Twelve times a year we need the piece that joins a diagonal brace to a wing spar inside a high-altitude aeroplane, where the brace carries side load from a tail boom. The spar is a carbon tube 125 mm across, with skins 69.9 mm above and below its axis; the brace is a carbon tube 14 mm across whose axis lies in a plane through the spar's axis, 42° off square to the spar, and which ends 25 mm short of the spar's surface, measured along the brace. It pushes or pulls with up to 645 N, and the air falls to -70 °C, some 90 K below the bonding room.

A ring round the spar takes pull as well as push, without a hole in the spar. The brace's 645 N splits into 430 N along the spar and 480 N square to it. Over π × 125 × 40 mm of glue, the part along the spar is only 0.03 MPa.

Width comes from the angle: the 20 mm socket meets the spar obliquely and covers 20 / cos 42° = 27 mm, so a ring of 40 supports all of it. Its wall is 2.9 mm, which stays under the skins. In the cold it wants to shrink by about 0.9 %, and a thin nylon ring can stretch that much.

The socket is solid as far as the brace's end, then bored 14.2 wide and 40 deep. Its glue sees 645 / (π × 14 × 40) = 0.4 MPa.

PA12 is printed from powder, since the skew socket would be awkward to machine.

CAD program (CadQuery, mm):

```python
"""Brace saddle. The origin is on the spar's axis, abreast of the boom; y runs along the spar, and the ring's middle is at y = 556."""

import math
import cadquery as cq

BOND = 0.1  # glue line, round the spar and round the brace
SPAR = (125, 122.5)
STRONG_Y = 27
REAR_HANGER = (620, 680)
BRACE = (14, 12)
BRACE_ANGLE = 42
BRACE_SOCKET = (20, 40)
BRACE_ENDS = 25
BRACE_RING = (40, 3)

BRACE_X = sum(REAR_HANGER) / 2
BRACE_Y = STRONG_Y + (BRACE_X - SPAR[0] / 2) * math.tan(math.radians(BRACE_ANGLE))


def brace_socket(mouth):
    """In the plane mouth, y = 0 is on the spar's surface and y runs outward along the brace. It starts 20 inside the spar, whose hole trims it."""
    (d, deep), r = BRACE_SOCKET, BRACE[0] / 2 + BOND
    return (
        cq.Workplane(mouth)
        .polyline([
            (0, -d),
            (d / 2, -d),
            (d / 2, BRACE_ENDS + deep),
            (r + 1, BRACE_ENDS + deep),
            (r, BRACE_ENDS + deep - 1),
            (r, BRACE_ENDS),
            (0, BRACE_ENDS),
        ])
        .close()
        .revolve(360, (0, 0, 0), (0, 1, 0))
    )


wide, wall = BRACE_RING
angle = math.radians(BRACE_ANGLE)
mouth = cq.Plane(
    origin=(SPAR[0] / 2, BRACE_Y, 0),
    xDir=(0, 0, 1),
    normal=(math.sin(angle), math.cos(angle), 0),
)
across = cq.Workplane("XZ", origin=(0, BRACE_Y, 0))

ring = across.circle(SPAR[0] / 2 + wall).extrude(wide / 2, both=True)
spar_hole = across.circle(SPAR[0] / 2 + BOND).extrude(5 * wide, both=True)

result = ring.union(brace_socket(mouth)).cut(spar_hole)
```
